In the track frame of an underwater crawler, this crosspiece takes the thrust of the rod that tensions the track. The M16 rod passes through it, and its axis is the datum; a nut pushes on one face with up to 8.4 kN if the track jams. The inner cheek stands 58 mm to one side and the frame's top plate 55 above, and both are welded to it. The outer cheek, 8 thick, stands 58 to the other side and must come off to change the track. It has a slot of 12.6 × 10.6, centred 31 above the axis, and countersunk holes for M6 screws 46 above and 68 below. Under the rod runs the track: its inner face lies 86 below, and its guide horns reach up to 69 below, within 24 either side of the middle. Water and grit are everywhere. The need is 120 a year.

The nut's 8.4 kN bends this piece between the cheeks, so thickness comes first. I take 12 mm S235 plate, laser-cut, then welded and painted with its frame. As a simple beam over 116 mm it sees 8,400 × 116 / 4 = 244 N m. The section beside the 17 mm rod hole is 82 × 12, with a modulus of 1,970 mm³, so the stress is 124 MPa, about half of yield.

The main body ends 44 below the axis, 25 clear of the horns. The lower cheek screw sits at 68, deeper than that, so a leg runs down beside the horns. At their height its inner edge is at least 34 from the middle, 10 outside them, and it ends 9 above the track's inner face.

A tenon 10 high and 7 long enters the cheek's slot, with 0.3 of play on each side. Countersunk heads have no play, so the two M6 screws take the shear first. Of the 4.2 kN at this end, the upper one gets 4.2 × 68 / 114 = 2.5 kN, or 125 MPa on its 20.1 mm²; in A4-70 it yields in shear at about 260. The tenon catches the cheek if the screws give. The screws' threads are 14 deep in the plate's edge. The tenon stops 1 short of the cheek's outer face.

The part in FreeCAD (millimetres):

```python
"""Tension web."""

import math
import FreeCAD as App
import Part
from FreeCAD import Vector

PITCH = {3: 0.5, 4: 0.7, 5: 0.8, 6: 1.0, 8: 1.25, 10: 1.5, 12: 1.75, 16: 2.0, 20: 2.5}  # ISO metric coarse
CLEAR = {3: 3.4, 4: 4.5, 5: 5.5, 6: 6.6, 8: 9, 10: 11, 12: 13.5, 16: 17}


def tan(a): return math.tan(math.radians(a))


def pair(v): return (-v, v)


AXLE_Z = 115
FRAME_W = 116
FRAME_TOP = 170
OUTER_T = 8
WEB_T = 12
WEB_SCREW_ZS = (47, 161)
WEB_THREAD = (6, 14)
TENON_Z = 146
TENON_H = 10


def plate(points, thickness):
    """A plate with a closed outline, centred on z = 0; a third number rounds that corner."""
    corners = [Vector(p[0], p[1], -thickness / 2) for p in points]
    solid = Part.Face(Part.makePolygon(corners + corners[:1])).extrude(Vector(0, 0, thickness))
    for p in points:
        if len(p) > 2:
            middle = Vector(p[0], p[1], 0)
            edges = [e for e in solid.Edges if e.CenterOfMass.distanceToPoint(middle) < 1e-3]
            solid = solid.makeFillet(p[2], edges)
    return solid


def tap_drill(d):
    return round(d - PITCH[d] + 0.01, 1)


def tap(solid, places, direction, d, depth):
    """Blind threads in from a face, drilled three pitches deeper."""
    core, floor = tap_drill(d), depth + 3 * PITCH[d]
    for place in places:
        thread = Part.makeCylinder(d / 2, depth, place, direction)
        drill = Part.makeCylinder(core / 2, floor - depth, place + direction * depth, direction)
        tip = Part.makeCone(core / 2, 0, core / 2 / tan(59), place + direction * floor, direction)
        solid = solid.cut(thread.fuse([drill, tip]))
    return solid


WEB_THREADS = [Vector(FRAME_W / 2, z - AXLE_Z, 0) for z in WEB_SCREW_ZS]
bore = CLEAR[16]

edge, top, foot, tenon = FRAME_W / 2, FRAME_TOP - AXLE_Z, WEB_SCREW_ZS[0] - 9 - AXLE_Z, [TENON_Z - AXLE_Z + z for z in pair(TENON_H / 2)]
part = plate([(-edge, -44), (28, -44, 8), (36, foot), (edge, foot), (edge, tenon[0]), (edge + OUTER_T - 1, tenon[0], 2), (edge + OUTER_T - 1, tenon[1], 2), (edge, tenon[1]), (edge, top), (-edge, top)], WEB_T)
part = part.cut(Part.makeCylinder(bore / 2, WEB_T + 2, Vector(0, 0, -WEB_T / 2 - 1)))
part = tap(part, WEB_THREADS, Vector(-1, 0, 0), *WEB_THREAD)

result = part.removeSplitter()
Part.show(result)
```
